We need the foot of a table-mounted robot arm, 300 a year. The table has four M8 threads at 45° to the rear axis and two 8 mm dowels square to it, all on a 132 mm circle; stay inside 170 mm. The first joint's running seam is 66 mm up, and a rubber lip 109 mm across rubs there. The reducer's output hangs 10.5 mm below the seam: 76 mm across, twelve M4 on a 57 mm circle, a 3 mm dowel at 28.5 mm radius, and a 40 mm bush flange to be kept in. The 90 mm reducer case turns round it. Wires come down the middle to an M16 × 1.5 socket facing backward, an M4 earth screw and an M2.5 clip post. A 117 mm cover with four M3 screws on a 109 mm circle closes the underside. The joint peaks at 157 N m in twist, and somebody leaning on the stretched arm tilts it with over 200 N m.

Twist, tilt and a running face all meet here, so I turn the base from 6061 bar, which keeps the output's seat true to the top face, and then mill and anodise it. The film insulates, so a 10 mm pad round the earth screw's hole is masked and stays bare. A 76.02 mm pilot, 2 mm deep, centres the output. The dowel therefore gets a radial slot, so that it doesn't fight the pilot. Twelve screws at 28.5 mm radius share 157 N m as 459 N each.

The deck is 5 mm thick under their heads and 7 mm further out, where the earth screw gets its thread. Its 36 mm hole passes the wires and traps the 40 mm bush. The neck is 112 mm across, enough for the lip, and the 100 mm bore leaves it a 6 mm wall.

The foot flares to 150 mm. Scallops 18 mm wide, open to the rim, give the M8 heads room on a 9 mm floor. A flat behind leaves 4.5 mm of wall, three turns of thread for the socket.

CAD program (build123d, mm):

```python
"""Base."""

import math
from types import SimpleNamespace as Sizes
from build123d import *

BASE_HEIGHT = 66
RATIO, EFFICIENCY = 100, 0.8
SLIP = 0.04
CLEARANCE = {2.5: 2.7, 3: 3.4, 4: 4.5, 6: 6.6, 8: 9}
DOWEL_D = 3
DOWEL_SLOT, DOWEL_PLAY = 1, 0.02  # the pilot centres the output, so its dowel lies in a radial slot
BAND_WALL = 1
CAN_FLANGE, CAN_WEB, CAN_WALL, BRAKE_PILOT = 3, 6, 2, 1
OUTPUT_PILOT = 2
INPUT_LENGTH = 6
BRAKE_HUB_LIFT = 0.5
STANDOFF = 18
BOARD = 1.6
CODE_DISC = 2
CODE_SEAT = 3.6
RING_GAP = 1.3
BUSH_MOUTH = 4


def port(d, bore, depth, screw, band):
    """A socket that takes a hub or a tube fitting: outside, bore, its depth, the radial screws and the band over them."""
    return Sizes(d=d, bore=bore, depth=depth, screw=screw, band=band, neck=d - 2 * BAND_WALL, screw_length={3: 8, 4: 10}[screw])


LARGE = Sizes(name="Large", tail=20, tail_bore=15, bearing=27, bearing_name="6704 ZZ", tube=12.7, tube_bore=10.9, tube_bearing=19.05, tube_bearing_name="R1212 ZZ",
              post_r=31.5, board=74, board_hole=15, notches=(), notch_r=0, lead_angle=230, coil_angle=300, bundle=3.7, clips={"shaft": (11.5, -15, -30), "port": (31, -3.5, 0)})


def module(name, d, length, wall, seat_ring, port_z, port_x, blend, side, gear, motor, brake, rear, hub_plate, shaft_screw):
    """One size of joint. z runs from the running seam toward the cap, x toward the side port."""
    j = Sizes(**locals())
    j.skirt = gear.od + 0.6
    j.can_d = gear.body + 2 * CAN_WALL
    j.flange_z = gear.screw + 1
    j.gear_z = j.flange_z + gear.flange
    j.seat_z = j.gear_z + CAN_FLANGE
    j.gear_end = j.gear_z + gear.depth
    j.input_z = j.gear_end + INPUT_LENGTH
    j.rotor_z = j.input_z + 1.5
    j.stack_z = j.rotor_z + 2
    j.stack_end = j.stack_z + motor.stack
    j.web_z = j.stack_end + motor.winding + 1.5
    j.can_end = j.web_z + CAN_WEB
    j.brake_z = j.can_end - BRAKE_PILOT
    j.board_z = j.can_end + STANDOFF
    j.flat_z = j.brake_z + BRAKE_HUB_LIFT
    j.motor_ring_z, j.output_ring_z = j.board_z - RING_GAP, j.board_z + BOARD + RING_GAP
    j.shaft_end = j.motor_ring_z - CODE_DISC
    j.shaft_head_z = j.input_z + shaft_screw - 4.5
    j.tube_z = BUSH_MOUTH - gear.proud
    j.tube_length = round(j.output_ring_z + CODE_SEAT - j.tube_z, 1)
    j.board_on_brake = brake.pcd == 2 * rear.post_r
    j.amps = round(motor.amps * gear.rated / (RATIO * EFFICIENCY * motor.torque), 1)
    j.can_bore = motor.od - 2 * motor.rim + 1.8
    j.lead_r = j.can_bore / 2 - motor.slot / 2 - 0.3
    return j


SHOULDER = module("Shoulder", d=116, length=122, wall=4, seat_ring=10, port_z=72, port_x=73, blend=3, side=port(114, 104, 16, 4, 11.5), rear=LARGE, hub_plate=5, shaft_screw=20,
                  gear=Sizes(size=25, od=110, flange=9, pcd=102, count=12, screw=4, screw_length=20, body=90, depth=27.5, proud=10.5, bore=29, shaft=35, out_d=76, out_pcd=57, out_count=12,
                             out_screw=4, out_length=12, in_d=42, in_pcd=35.5, rated=108, peak=157, grams=(1390, 460, 140)),
                  motor=Sizes(od=85, stack=13, winding=5.5, gap_d=63, bore=51, rim=2.2, slot=6, torque=1.4, amps=9.2, rpm=2400, grams=(164, 168, 120)),
                  brake=Sizes(d=70, pcd=63, angles=(90, 210, 330), torque=2.6, grams=280))
FOOT_D, FOOT_EDGE, BASE_NECK, FLARE_Z, FLARE_R = 150, 11, 112, 32, 30
FOOT_PCD, SCALLOP_D, SCALLOP_Z, FOOT_ANGLES = 132, 18, 9, (45, 135, 225, 315)
FOOT_DOWEL, FOOT_DOWEL_DEPTH, FOOT_DOWEL_ANGLES = 8, 8, (90, 270)
BASE_BORE = 100
COVER_D = 117
COVER_RECESS = 4
COVER_PCD = 109
COVER_ANGLES = (20, 110, 200, 290)
SOCKET_Z = 35
SOCKET_X = 54.5
SOCKET_SEAT = 24
SOCKET_THREAD = 16
EARTH_R, EARTH_ANGLE, CLIP_POST = 42, 90, (21.4, 4.8)
BASE_DECK = BASE_HEIGHT - SHOULDER.gear.proud - SHOULDER.hub_plate
UP = (Align.CENTER, Align.CENTER, Align.MIN)
DOWN = (Align.CENTER, Align.CENTER, Align.MAX)


def polar(r, angle, z=0):
    return r * math.cos(math.radians(angle)), r * math.sin(math.radians(angle)), z


def spaced(count):
    """Angles of a bolt circle, which straddles the x axis."""
    return [(k + 0.5) * 360 / count for k in range(count)]


def half_section(corners):
    """Sketch of a round piece from corners (diameter, z), each with an optional chamfer "C" or radius "R"."""
    with BuildSketch() as section:
        Polygon(*[(d / 2, z) for d, z, *_ in corners], align=None)
        for d, z, *edge in corners:
            if edge:
                corner = section.vertices().sort_by_distance((d / 2, z, 0))[0]
                (chamfer if edge[0] == "C" else fillet)(corner, edge[1])
    return section.sketch


def output_pocket(j, seam=0):
    """Corners of the stepped pocket that takes a reducer's output, from the cable hole outward."""
    g = j.gear
    face = seam - g.proud
    return [(g.shaft + 1, face - j.hub_plate, "C", 1), (g.shaft + 1, face), (g.out_d + SLIP / 2, face), (g.out_d + SLIP / 2, face + OUTPUT_PILOT, "C", 0.3), (g.body + 1.4, face + OUTPUT_PILOT)]


def dowel_slot(j):
    with BuildSketch() as slot:
        with Locations((j.gear.out_pcd / 2, 0)):
            SlotCenterToCenter(DOWEL_SLOT, DOWEL_D + DOWEL_PLAY)
    return slot.sketch


def output_holes(j, seam=0):
    g, low = j.gear, seam - j.gear.proud - j.hub_plate
    with BuildPart() as holes:
        with Locations(*[polar(g.out_pcd / 2, a, low) for a in spaced(g.out_count)]):
            Cylinder(CLEARANCE[g.out_screw] / 2, j.hub_plate, align=UP)
        extrude(Plane.XY.offset(low) * dowel_slot(j), amount=j.hub_plate)
    return holes.part


def base_profile():
    return [*output_pocket(SHOULDER, BASE_HEIGHT), (SHOULDER.gear.body + 1.4, BASE_HEIGHT, "C", 0.5), (BASE_NECK, BASE_HEIGHT, "C", 0.3), (BASE_NECK, FLARE_Z, "R", FLARE_R),
            (FOOT_D, FOOT_EDGE, "R", 4), (FOOT_D, 0, "C", 1), (COVER_D + 1, 0, "C", 0.5), (COVER_D + 1, COVER_RECESS), (BASE_BORE, COVER_RECESS, "C", 0.5), (BASE_BORE, BASE_DECK, "R", 2)]


SOCKET_SEAT_AT = Pos(SOCKET_X, 0, SOCKET_Z) * Rot(0, 90, 0)


def scallops():
    """Room for the heads of the table's screws, open to the rim."""
    with BuildSketch() as rooms:
        with Locations(*[Rot(0, 0, a) * Pos((FOOT_PCD + SCALLOP_D) / 2, 0) for a in FOOT_ANGLES]):
            SlotCenterToCenter(SCALLOP_D, SCALLOP_D)
    return rooms.sketch


with BuildPart() as base:
    revolve(Plane.XZ * half_section(base_profile()), Axis.Z)
    add(output_holes(SHOULDER, BASE_HEIGHT), mode=Mode.SUBTRACT)
    extrude(Plane.XY.offset(SCALLOP_Z) * scallops(), amount=BASE_HEIGHT, mode=Mode.SUBTRACT)
    with Locations(*[polar(FOOT_PCD / 2, a, SCALLOP_Z) for a in FOOT_ANGLES]):  # four M8 into the table
        Cylinder(CLEARANCE[8] / 2, SCALLOP_Z, align=DOWN, mode=Mode.SUBTRACT)
    with Locations(*[polar(FOOT_PCD / 2, a) for a in FOOT_DOWEL_ANGLES]):
        Cylinder(FOOT_DOWEL / 2, FOOT_DOWEL_DEPTH, align=UP, mode=Mode.SUBTRACT)
    with Locations(*[polar(COVER_PCD / 2, a, COVER_RECESS) for a in COVER_ANGLES]):
        Cylinder(3 / 2, 8, align=UP, mode=Mode.SUBTRACT)
    with Locations(polar(EARTH_R, EARTH_ANGLE, BASE_DECK)):
        Cylinder(4 / 2, SHOULDER.hub_plate + OUTPUT_PILOT, align=UP, mode=Mode.SUBTRACT)
    with Locations((*CLIP_POST, BASE_DECK)):
        Cylinder(2.5 / 2, SHOULDER.hub_plate, align=UP, mode=Mode.SUBTRACT)
    with Locations(SOCKET_SEAT_AT):
        Cylinder(SOCKET_SEAT / 2, FOOT_D / 2, align=UP, mode=Mode.SUBTRACT)
        Cylinder(SOCKET_THREAD / 2, 10, align=DOWN, mode=Mode.SUBTRACT)

result = base.part
```
